Design the door that keeps a 12 g lithium cell inside a toy drone. Only a tool may open it, and the screw must stay with it.

Datum: aircraft centre at floor level, z up, y rearward. The battery box has:
- an opening 22.8 wide below ledges at z 7.7, and 21.2 wide between them;
- rails each side, down to z 5.3, which must meet the ground before the door does in a hard landing;
- a rear wall at y 22.3 with a slot 7.4 wide, z 7.0 to 7.9, ending at y 25.6; its floor is flat from y 23.8;
- an open front, up to z 17.9, where it is 20.8 wide with 2.5 mm corners, and whose outer face is at y -26.7;
- an M1.6 brass thread at (7.8, -23.2), from z 11.4 to 14.4.

The screw is 6 long, with a 3.2 x 1.3 head, a 1.1 waist and 2.2 of thread at its tip. In a fall the cell may push down with 24 N (200 g). 100,000 a year.

One L-shaped PP moulding closes both floor and front: a 0.7 mm plate and a 0.8 mm end wall. It has 0.2 mm of play at each side.

At the rear a tongue 7 wide and 3.3 long enters the slot and lies on 0.8 mm of flat lip. The door slides 3.5 mm to free it, so one screw at the front is enough.

The cell's push would bow a bare plate and draw the tongue off its lip. Four ribs, 4 deep, stiffen it underneath. They end at z 3.0. The inner pair runs on under the tongue's root. Ribs 1.4 deep, which fit between rails that end at z 5.3, leave the door too limp. Plate and ribs then have a second moment of area of 4.8 mm⁴. At PP's 1400 MPa and 47 mm from lip to screw, 24 N spread along the 37 mm cell bows such a door about 5.7 mm; a stiff cell that bears only at the ends of its flat underside, 35 mm apart, still bows it 2.9 mm. Only 0.3 mm is free there, so the door can meet the ground before the rails do, and its tongue may leave the lip.

At 4 deep the second moment is 53 mm⁴ and the bow 0.5 mm. That draws the tongue back by only 8 x 0.5² / (3 x 47) = 0.01 mm.

The deeper ribs need deeper rails. The battery box's designer is asked to bring the rails down by 3.3 mm, to z 2.0, which leaves 1.0 mm free under the ribs. The door mustn't be used with rails that end at z 5.3, since its ribs would stand 2.3 mm below them and meet the ground first. Strength and bow at 24 N are still to be tested.

A turret holds the screw. Its neck is 1.3 mm: the M1.6 thread is turned through once, then the 1.1 waist runs free and the thread can't fall back. Above the neck there is room for the whole thread when undone.

CAD program (build123d, mm):

```python
"""Battery door."""

from functools import cache
from math import radians, tan
from build123d import *

WALL = 0.7  # the least that PP fills, for the sake of the flying mass
DRAFT, RIB_DRAFT = 1, 0.6
GAP = 0.1  # the moulder's tolerance
PLAY = 2 * GAP  # between pieces that must pass each other
SPLIT = 24.2  # top of the battery box, where it is BOX_L long
BOX_L = 54
BOX_FLOOR = 2  # the rails' feet, as asked of the battery box's designer
BAY_W, BAY_TOP, BAY_R, RAIL_BEVEL = 20.8, 17.9, 2.5, 0.5
BAY_BACK = 22.3
LEDGE = 0.8
DOOR_Z, DOOR_T, DOOR_END_T = 7, 0.7, 0.8
DOOR_RIBS_AT, DOOR_RIB_H, DOOR_RIB_RAMP = (3, 10.4), 4, 4  # under the door, sunk between the rails
DOOR_SCREW = (7.8, -23.2)
DOOR_SCREW_D = 1.6
DOOR_THREAD_L = 2.2
DOOR_HEAD = (3.2, 1.3)
DOOR_NECK_D = 1.3  # the screw forms its thread through this, and is then captive
TONGUE_W, TONGUE_L, LEAD_IN = 7, 3.3, 0.4
LIP_AT = BAY_BACK + WALL + LEAD_IN  # edge of the floor on which the tongue lies
LEAN = tan(radians(DRAFT))


def post(d, root, tip, draft=RIB_DRAFT):
    """A drafted boss or core pin, d across at its tip."""
    length, base = abs(tip - root), Plane((0, 0, root), z_dir=(0, 0, tip - root))
    return Solid.make_cone(d / 2 + length * tan(radians(draft)), d / 2, length, base) if draft else Solid.make_cylinder(d / 2, length, base)


def fin(x0, x1, thick, root, tip, draft=RIB_DRAFT):
    """A drafted rib along x, as thick as given at its tip."""
    more = abs(tip - root) * tan(radians(draft))
    levels = [Wire.make_polygon([(x0 - m, -thick / 2 - m, z), (x1 + m, -thick / 2 - m, z), (x1 + m, thick / 2 + m, z), (x0 - m, thick / 2 + m, z)]) for z, m in ((root, more), (tip, 0))]
    return Solid.make_loft(levels, ruled=True)


def bay_section(grow, low):
    """The bay seen from the front; it is wider under the door's ledges."""
    half, top, ledge = BAY_W / 2 + grow, BAY_TOP + grow, DOOR_TOP + max(grow, 0)
    wall = half + (top - ledge) * LEAN
    side = [(half, top), (wall, ledge), (wall + LEDGE, ledge)]
    if low < BOX_FLOOR:
        knee = BOX_FLOOR + RAIL_BEVEL + grow / 2
        rail = wall + LEDGE + (ledge - knee) * LEAN
        side += [(rail, knee), (rail + knee - low, low)]
    else:
        side += [(wall + LEDGE, low)]
    with BuildSketch() as outline:
        Polygon(*reversed(side), *[(-x, z) for x, z in side], align=None)
        fillet(outline.vertices().group_by(Axis.Y)[-1], BAY_R + grow)
    return outline.sketch


DOOR_TOP = DOOR_Z + DOOR_T
DOOR_SEAT = DOOR_Z + DOOR_HEAD[1] + GAP
INSERT_Z = DOOR_SEAT + DOOR_T + DOOR_THREAD_L + GAP  # undone, the door's screw draws its thread back clear of the boss


def front(z):
    """The battery box's front face at a height."""
    return -BOX_L / 2 + (SPLIT - z) * LEAN


@cache
def make_battery_door():
    """It is laid on the bay's ledges and slid back until its tongue is home."""
    end = BAY_BACK - PLAY
    with BuildPart() as door:
        with BuildSketch(Plane.YZ) as side:
            Polygon((front(DOOR_Z), DOOR_Z), (end, DOOR_Z), (end, DOOR_TOP), (front(DOOR_TOP) + DOOR_END_T, DOOR_TOP), (front(BAY_TOP) + DOOR_END_T, BAY_TOP), (front(BAY_TOP), BAY_TOP), align=None)
            fillet(side.vertices().group_by(Axis.Y)[0].sort_by(Axis.X)[0], 0.6)
        extrude(amount=BAY_W, both=True)
        extrude(Plane.XZ * bay_section(-PLAY, DOOR_Z), BOX_L, both=True, mode=Mode.INTERSECT)
        # tongue, bevelled underneath
        with BuildSketch(Plane.YZ):
            tip = end + TONGUE_L
            Polygon((end, DOOR_Z), (tip - 2 * LEAD_IN, DOOR_Z), (tip, DOOR_Z + LEAD_IN), (tip, DOOR_TOP), (end, DOOR_TOP), align=None)
        extrude(amount=TONGUE_W / 2, both=True)
        # ribs stiffen the door against the battery's push; the inner pair runs on under the tongue's root
        with BuildPart(mode=Mode.PRIVATE) as ribs:
            start = front(DOOR_Z) + DOOR_END_T
            for at, stop in zip(DOOR_RIBS_AT, (LIP_AT - PLAY - GAP, end - GAP)):
                with Locations((-at, 0), (at, 0)):
                    add(Rot(0, 0, 90) * fin(start - LEAD_IN, stop, WALL, DOOR_Z + DOOR_T / 2, DOOR_Z - DOOR_RIB_H, DRAFT))
            split(bisect_by=Plane((0, start, DOOR_Z), z_dir=(0, DOOR_RIB_H, DOOR_RIB_RAMP)))
        add(ribs.part)
        # turret for the captive screw: a pocket for its head, a neck narrower than its thread, and room for the thread above
        head, thread, neck_top = DOOR_HEAD[0] / 2 + GAP, DOOR_SCREW_D / 2 + PLAY, DOOR_SEAT + DOOR_T
        with BuildPart(mode=Mode.PRIVATE) as turret:
            with BuildSketch(Plane.XZ):
                Polygon((0, DOOR_Z), (head + WALL, DOOR_Z), (head + WALL - 0.03, neck_top), (thread + WALL + GAP, neck_top), (thread + WALL, INSERT_Z - PLAY), (thread + WALL - PLAY, INSERT_Z), (0, INSERT_Z), align=None)
            revolve(axis=Axis.Z)
        with Locations(DOOR_SCREW):
            add(turret.part)
            add([post(2 * head, DOOR_Z - 1, DOOR_SEAT, DRAFT), post(DOOR_NECK_D, DOOR_Z, INSERT_Z, 0), post(2 * thread, INSERT_Z + 1, neck_top, DRAFT)], mode=Mode.SUBTRACT)
    return door.part


result = make_battery_door()
```
